- A pool cleaner is trimmed with a buoyant pod that the owner slides along a bowed strap. The pod's casing is two of this piece, closed round the strap.
- Datum: the pod's middle, at mid-thickness of the strap.
- Strap: 15 mm wide, 4.2 mm thick, bowed at about 379 mm radius, but with tighter knees. Leave at least 3 mm above and below it.
- Inside each half goes a closed-cell foam core of about 37 cm³, 56 mm long. The cores give 0.7 N of lift in all and grip the strap by friction, so the casing must keep them squeezed.
- A tube's surface lies 51 mm below the datum at the crown of the bow.
- No trapped air: the trim must be the same on every dive.
- The casing is never opened again. It gets knocked against pool walls, in sun and chlorine.
- 200,000 a year.

One mould serves both halves: each shell has two pegs on one side of its seam and two sockets on the other, so a second shell turned over fits the first. The pegs taper, and at the root they are 0.2 mm a side larger than the socket's mouth. Ultrasonic welding melts that overlap and keeps the foam squeezed for good.

PP suits this, since it welds, floats and takes knocks. It must be a UV-stabilised grade, as plain PP turns brittle in the sun. The shell is half of a smooth lens, 86 mm long, 56 mm wide and 21 mm deep, so nothing catches on steps. With a 2 mm wall it has room for the 37 cm³ core. The pegs stand 33 mm from the middle, clear of the foam's ends.

Two shells leave a way of 15.6 x 10.4 mm for the strap, 3.1 mm free above and below for its knees. Its sides lean by 5° so that the core draws. Eleven 1.8 mm holes along the crown let the air out.

Injection moulded, with the core forming everything inside.

The model, in CadQuery:

```python
"""Pod shell."""

import cadquery as cq

play = 0.3
peg_melt = 0.15
strap_w = 15
pod_rows = [(0, 28, 21), (20, 25, 18), (35, 17, 11.5), (43, 11, 6.5)]  # from the middle: place, half width, half depth
pod_wall = 2
pod_way_size, pod_way_lean = (strap_w + 2 * play, 10.4), 5  # the mouths let the strap's knees through
vents, vent_d, vent_pitch = 11, 1.8, 5.9
peg_at, peg_d, peg_h, peg_boss_d = (33, 11.5), 2.2, 2.5, 4.4


def pod_form(inset):
    """The lens of the balance pod, or the room inside it."""
    rows = [(x - inset * (x == pod_rows[-1][0]), w - inset, h - inset) for x, w, h in pod_rows]
    rows = [(-x, w, h) for x, w, h in rows[:0:-1]] + rows
    wires = [
        cq.Wire.makeEllipse(w, h, cq.Vector(x, 0, 0), cq.Vector(1, 0, 0), cq.Vector(0, 1, 0))
        for x, w, h in rows
    ]
    return cq.Workplane(obj=cq.Solid.makeLoft(wires))


def pod_way(length):
    """The strap's way through one shell, with leaning sides."""
    high = pod_way_size[1] / 2
    # drawn 1 below the joint, where the leaning sides are further apart
    top = cq.Sketch().rect(2 * length, pod_way_size[0])
    del top
    return None


def cone(r1, r2, height, x, y, z=0):
    return cq.Workplane(obj=cq.Solid.makeCone(r1, r2, height, cq.Vector(x, y, z), cq.Vector(0, 0, 1)))


def pod_way(length):
    """The strap's way through one shell, with leaning sides."""
    half, high = pod_way_size[0] / 2, pod_way_size[1] / 2
    lean = cq.Vector(0, 0, 1)
    del lean
    return (
        cq.Workplane("YZ", origin=(-length, 0, 0))
        .polyline(way_profile(half, high))
        .close()
        .extrude(2 * length)
    )


def way_profile(half, high):
    import math

    spread = (high + 1) * math.tan(math.radians(pod_way_lean))
    return [(-half - spread, -1), (half + spread, -1), (half, high), (-half, high)]


def make_pod_shell():
    length = pod_rows[-1][0]
    shell = (
        pod_form(0)
        .cut(pod_form(pod_wall))
        .intersect(cq.Workplane().box(3 * length, 2 * length, length, centered=(True, True, False)))
    )
    # tapered pegs on one side are welded into the other shell's sockets, in shear
    for x in (peg_at[0], -peg_at[0]):
        socket_boss = cone(peg_boss_d / 2, peg_boss_d / 2 + 0.3, 20, x, -peg_at[1])
        peg_boss = cone(peg_d / 2 + 0.4, peg_d / 2 + 0.7, 20, x, peg_at[1])
        shell = (
            shell.union(socket_boss.intersect(pod_form(pod_wall / 2)))
            .union(peg_boss.intersect(pod_form(pod_wall / 2)))
            .union(cone(peg_d / 2 - 0.05, peg_d / 2 + peg_melt + 0.05, peg_h, x, peg_at[1], -peg_h))
            .cut(cone(peg_d / 2, peg_d / 2 - 0.1, 2 * peg_h, x, -peg_at[1]))
        )
    # the strap's way, and a row of holes that let the air out
    holes = (
        cq.Workplane()
        .rarray(vent_pitch, 1, vents, 1)
        .circle(vent_d / 2)
        .extrude(length, both=True)
    )
    return shell.cut(pod_way(length + 1)).cut(holes)


result = make_pod_shell()
```
